Design the sheet for one tooth of a servo motor's stator. Twelve stacks, each 54 mm long, are wound singly and then slid together along the axis into a ring. All radii are from the motor's axis.

- Housing bore 75.00 mm, shrunk over the ring.
- Rotor 40.5 mm across; running gap 0.4 mm.
- Ten poles, up to 5000 rpm, so the field alternates at up to 417 Hz.
- Each tooth carries 32 turns of 0.9 mm wire over 0.2 mm insulation.
- End insulators locate by a peg 2.7 × 1.3 mm, long side radial, centred at radius 33.6.
- A 3 mm pin from the housing, ending at radius 36, stops the ring turning. Peak torque is 7.16 N m.
- Stacks must line up sheet to sheet.
- Sheets for 30,000 motors a year.

A 54 mm stack in 0.5 mm sheet takes 108 pieces, so twelve teeth need 1296 per motor and nearly 39 million a year. Only a progressive die makes sense. The sheet is varnished M400-50A, which insulates each layer and bonds the stack.

The piece covers 30° of the ring. Its tooth is 6.6 mm wide, and the back iron is 3.7 mm deep where two pieces meet, more than the 3.3 mm that half a tooth's flux needs. The outside is cut to 75.09 mm diameter, so the shrunk housing presses the ring together. The bore is 41.3 mm.

A round tongue of 0.9 mm radius on one flank enters a groove 0.02 mm larger on the next piece. That aligns the teeth and still lets stacks slide along the axis.

A 3.1 mm groove in the back lines up the sheets in the stacking jig, and the top one takes the pin. The peg's slot is 2.8 × 1.4 mm and lies at the tooth's root, almost wholly in the back iron.

The part in FreeCAD (millimetres):

```python
"""Stator lamination."""

from math import cos, radians, sin, tan
import FreeCAD as App
import Part
from FreeCAD import Vector

FRAME = 80
STATOR_SEAT = 75
DOWEL_D = 3
DOWEL_L = 4
TEETH = 12
HALF_PITCH = 180 / TEETH
SHEET = 0.5
STATOR_D, STATOR_BORE = STATOR_SEAT + 0.09, 41.3
TOOTH_W, SHOE_BACK, SLOT_FLOOR, SLOT_R, SLOT_MOUTH = 6.6, 21.9, 32.7, 0.3, 2.5
JOINT_RADIUS, JOINT_R, JOINT_PLAY = 35.7, 0.9, 0.02  # tongue and groove between the segments
PEG_RADIUS = 33.6
PEG_SLOT = (2.8, 1.4)
INDEX_W, INDEX_FLOOR = DOWEL_D + 0.1, FRAME / 2 - DOWEL_L - 0.2  # a groove in each back lines up its stack; the top one takes the dowel


def lean(depth, angle):
    return depth * tan(radians(angle))


def polar(radius, angle):
    return Vector(radius * cos(radians(angle)), radius * sin(radians(angle)), 0)


def line(start, end):
    return Part.LineSegment(start, end).toShape()


def arc(start, middle, end):
    return Part.Arc(start, middle, end).toShape()


def sheet(edges):
    return Part.Face(Part.Wire(edges)).extrude(Vector(0, 0, SHEET))


def outline(corners):
    """A sheet through corners (x, y) or (x, y, radius)."""
    points = [Vector(c[0], c[1], 0) for c in corners]
    solid = sheet(Part.makePolygon(points + points[:1]).Edges)
    rounded = [Vector(c[0], c[1], SHEET / 2) for c in corners if len(c) == 3]
    edges = [e for e in solid.Edges if any(e.CenterOfMass.distanceToPoint(p) < 1e-4 for p in rounded)]
    return solid.makeFillet(SLOT_R, edges)


def sector():
    """The segment's share of the ring, with the tongue on its +y side and the groove on its -y side."""
    outside, bore = STATOR_D / 2, STATOR_BORE / 2
    groove_r = JOINT_R + JOINT_PLAY
    bore_low, bore_high = polar(bore, -HALF_PITCH), polar(bore, HALF_PITCH)
    rim_low, rim_high = polar(outside, -HALF_PITCH), polar(outside, HALF_PITCH)
    groove_in = polar(JOINT_RADIUS - groove_r, -HALF_PITCH)
    groove_top = polar(JOINT_RADIUS, -HALF_PITCH) + polar(groove_r, 90 - HALF_PITCH)
    groove_out = polar(JOINT_RADIUS + groove_r, -HALF_PITCH)
    tongue_in = polar(JOINT_RADIUS - JOINT_R, HALF_PITCH)
    tongue_top = polar(JOINT_RADIUS, HALF_PITCH) + polar(JOINT_R, 90 + HALF_PITCH)
    tongue_out = polar(JOINT_RADIUS + JOINT_R, HALF_PITCH)
    return sheet([
        arc(bore_high, polar(bore, 0), bore_low),
        line(bore_low, groove_in),
        arc(groove_in, groove_top, groove_out),
        line(groove_out, rim_low),
        arc(rim_low, polar(outside, 0), rim_high),
        line(rim_high, tongue_out),
        arc(tongue_out, tongue_top, tongue_in),
        line(tongue_in, bore_high),
    ])


def off_joint(x, gap):
    """The point at x that lies gap inside the segment's share of the circle, on the +y side."""
    return x, lean(x, HALF_PITCH) - gap / cos(radians(HALF_PITCH))


def half_slots():
    start = STATOR_BORE / 2 - 2
    corners = [(start, SLOT_FLOOR), off_joint(start, SLOT_MOUTH / 2), (*off_joint(SHOE_BACK, SLOT_MOUTH / 2), SLOT_R), (SHOE_BACK, TOOTH_W / 2, SLOT_R),
               (SLOT_FLOOR, TOOTH_W / 2, SLOT_R), (SLOT_FLOOR, SLOT_FLOOR)]
    slot = outline(corners)
    return [slot, slot.mirror(Vector(0, 0, 0), Vector(0, 1, 0))]


def index_groove():
    end = INDEX_FLOOR + INDEX_W
    return outline([(INDEX_FLOOR, -INDEX_W / 2, SLOT_R), (end, -INDEX_W / 2), (end, INDEX_W / 2), (INDEX_FLOOR, INDEX_W / 2, SLOT_R)])


def peg_section():
    length, width = PEG_SLOT
    r = width / 2
    left, right = PEG_RADIUS - length / 2 + r, PEG_RADIUS + length / 2 - r
    return sheet([
        line(Vector(left, -r, 0), Vector(right, -r, 0)),
        arc(Vector(right, -r, 0), Vector(right + r, 0, 0), Vector(right, r, 0)),
        line(Vector(right, r, 0), Vector(left, r, 0)),
        arc(Vector(left, r, 0), Vector(left - r, 0, 0), Vector(left, -r, 0)),
    ])


lamination = sector()
for cut in (*half_slots(), index_groove(), peg_section()):
    lamination = lamination.cut(cut)

result = lamination.removeSplitter()
Part.show(result)
```
